We need 30 a year of the lower link in a wrist orthosis, which swings between 15° and 130° above the forearm and keeps the hand from bending sideways with up to 2 N m. Measured from its lower pivot, the upper pivot is 52 mm away; at both it straddles a part 23.9 mm wide, on plastic bushes with a 4.5 mm barrel and a 0.75 mm flange, with 0.3 mm of play each side. A crank assembly 18.4 mm wide turns about the lower pivot in mid-width, reaching out to 23.7 mm with its cord, and its cord leaves towards the elbow. On the little-finger side an angle sensor is driven by a standoff with a 4.2 mm seat, 17 mm from the lower pivot and 0.9 mm to the fingertip side of the pivot line. Indoor use, wiped daily.

Two side plates must stay parallel under a sideways moment, so they are joined by a web: one folded channel, of zinc-plated S355MC steel. The inside width follows from the neighbours: 23.9 + 2 × (0.75 + 0.3) = 26 mm.

The web lies on the elbow side, where the cord leaves, so it is notched from the lower end. The notch is 20 mm wide and 24 mm deep, which leaves 0.8 mm beside the crank assembly and at least 0.3 mm beyond it. Only 19 mm of web then spans the full width, and the notched part twists most. I therefore use 2 mm sheet and 11 mm flanges. When the link stands upright, the sideways moment twists it. The side plates are 28 mm apart between their middles, so 2 N m loads each bush seat with 2000 / 28 = 71 N, and the two ends of a plate in opposite directions. That puts 71.4 × 52 = 3710 N mm of torsion into the 19 mm of web: 3710 / (0.31 × 19 × 2²) = 158 MPa of shear.

Aluminium 5052-H32 yields in shear at only about 0.58 × 190 = 110 MPa, so a channel of it would start to yield at about 1.4 N m and miss the 2 N m. S355MC bears 0.58 × 355 = 206 MPa, which is reached at 2 × 206 / 158 = 2.6 N m. It makes the link about 18 g heavier, 27 g in all. This still needs a test.

Reliefs 2 mm wide end the folds cleanly. The bush seats are reamed in line after folding and before plating, and the standoff's hole is drilled in one flange only. The standoff must be of hardened steel, as an aluminium one can't clinch into this sheet.

CAD program (FreeCAD, mm):

```python
"""Rear channel, the lower link, laid along x: origin on the lower pivot in mid-width, x to the upper pivot, y to the thumb side, z to the elbow side."""

import math
import FreeCAD as App
import Part
from FreeCAD import Vector

SHEET = 1.5
REAR_SHEET, REAR_BEND_R, RELIEF = 2, 2, 2  # the rear channel is thicker, and of S355MC steel: notched for the crank, it blocks sideways bending
REAR_L = 52
FLANGE = 10
OUTER_W = 29
BUSH_D = 4.5
REAR_W, REAR_FLANGE = (size + 2 * (REAR_SHEET - SHEET) for size in (OUTER_W, FLANGE))  # 30 and 11; the inside is 26 wide
REAR_WEB = (7, 43)
CRANK_NOTCH_W, CRANK_NOTCH_DEPTH = 20, 24
DRIVE_R = 17
DRIVE_SKEW = -3
DRIVE_D = 4.2


def polar(length, angle):
    return Vector(length * math.cos(math.radians(angle)), 0, length * math.sin(math.radians(angle)))


TO_THUMB = Vector(0, 1, 0)
DRIVE_HOLE = polar(DRIVE_R, DRIVE_SKEW) - Vector(0, REAR_W / 2, 0)


def line(a, b):
    return Part.LineSegment(a, b).toShape()


def arc(a, b, c):
    return Part.Arc(a, b, c).toShape()


def u_section(x, width, floor, thickness, radius):
    """A channel's section in y and z: the outside of its web at floor, its flanges ending where the bends do."""
    outer = radius + thickness
    y, z = width / 2 - outer, floor - outer  # centre of the bends
    k = math.sqrt(0.5)

    def bend(side, r):
        return [Vector(x, side * (y + r), z), Vector(x, side * (y + k * r), z + k * r), Vector(x, side * y, z + r)]

    left_out, right_out = bend(-1, outer), bend(1, outer)
    left_in, right_in = bend(-1, radius), bend(1, radius)
    return Part.Face(Part.Wire([
        arc(*left_out),
        line(left_out[2], right_out[2]),
        arc(*reversed(right_out)),
        line(right_out[0], right_in[0]),
        arc(*right_in),
        line(right_in[2], left_in[2]),
        arc(*reversed(left_in)),
        line(left_in[0], left_out[0]),
    ]))


def cheeks(outline, width, thickness):
    """Both side plates of a channel, from their outline in x and z."""
    return [outline.translated(Vector(0, y, 0)).extrude(Vector(0, -thickness, 0))
            for y in (width / 2, thickness - width / 2)]


def pin_holes(d, *points):
    return [Part.makeCylinder(d / 2, 2 * OUTER_W, point - TO_THUMB * OUTER_W, TO_THUMB) for point in points]


half, root = REAR_FLANGE / 2, REAR_FLANGE / 2 - REAR_SHEET - REAR_BEND_R
start, end = REAR_WEB
flange = Part.Face(Part.Wire([
    line(Vector(0, 0, -half), Vector(REAR_L, 0, -half)),
    arc(Vector(REAR_L, 0, -half), Vector(REAR_L + half, 0, 0), Vector(REAR_L, 0, half)),
    line(Vector(REAR_L, 0, half), Vector(end + RELIEF, 0, half)),
    line(Vector(end + RELIEF, 0, half), Vector(end + RELIEF, 0, root)),
    # bend reliefs
    arc(Vector(end + RELIEF, 0, root), Vector(end + RELIEF / 2, 0, root - RELIEF / 2), Vector(end, 0, root)),
    line(Vector(end, 0, root), Vector(start, 0, root)),
    arc(Vector(start, 0, root), Vector(start - RELIEF / 2, 0, root - RELIEF / 2), Vector(start - RELIEF, 0, root)),
    line(Vector(start - RELIEF, 0, root), Vector(start - RELIEF, 0, half)),
    line(Vector(start - RELIEF, 0, half), Vector(0, 0, half)),
    arc(Vector(0, 0, half), Vector(-half, 0, 0), Vector(0, 0, -half)),
]))

web = u_section(start, REAR_W, half, REAR_SHEET, REAR_BEND_R).extrude(Vector(end - start, 0, 0))
channel = web.multiFuse(cheeks(flange, REAR_W, REAR_SHEET)).removeSplitter()

# room for the crank and its cord
notch = Part.makeBox(2 * CRANK_NOTCH_DEPTH, CRANK_NOTCH_W, FLANGE, Vector(-CRANK_NOTCH_DEPTH, -CRANK_NOTCH_W / 2, 0))
notch = notch.makeFillet(3, [e for e in notch.Edges if e.BoundBox.ZLength > FLANGE / 2])
channel = channel.cut(notch)

for hole in pin_holes(BUSH_D, Vector(0, 0, 0), Vector(REAR_L, 0, 0)):
    channel = channel.cut(hole)
channel = channel.cut(Part.makeCylinder(DRIVE_D / 2, 3 * REAR_SHEET, DRIVE_HOLE - TO_THUMB * (1.5 * REAR_SHEET), TO_THUMB))

result = channel.removeSplitter()
Part.show(result)
```
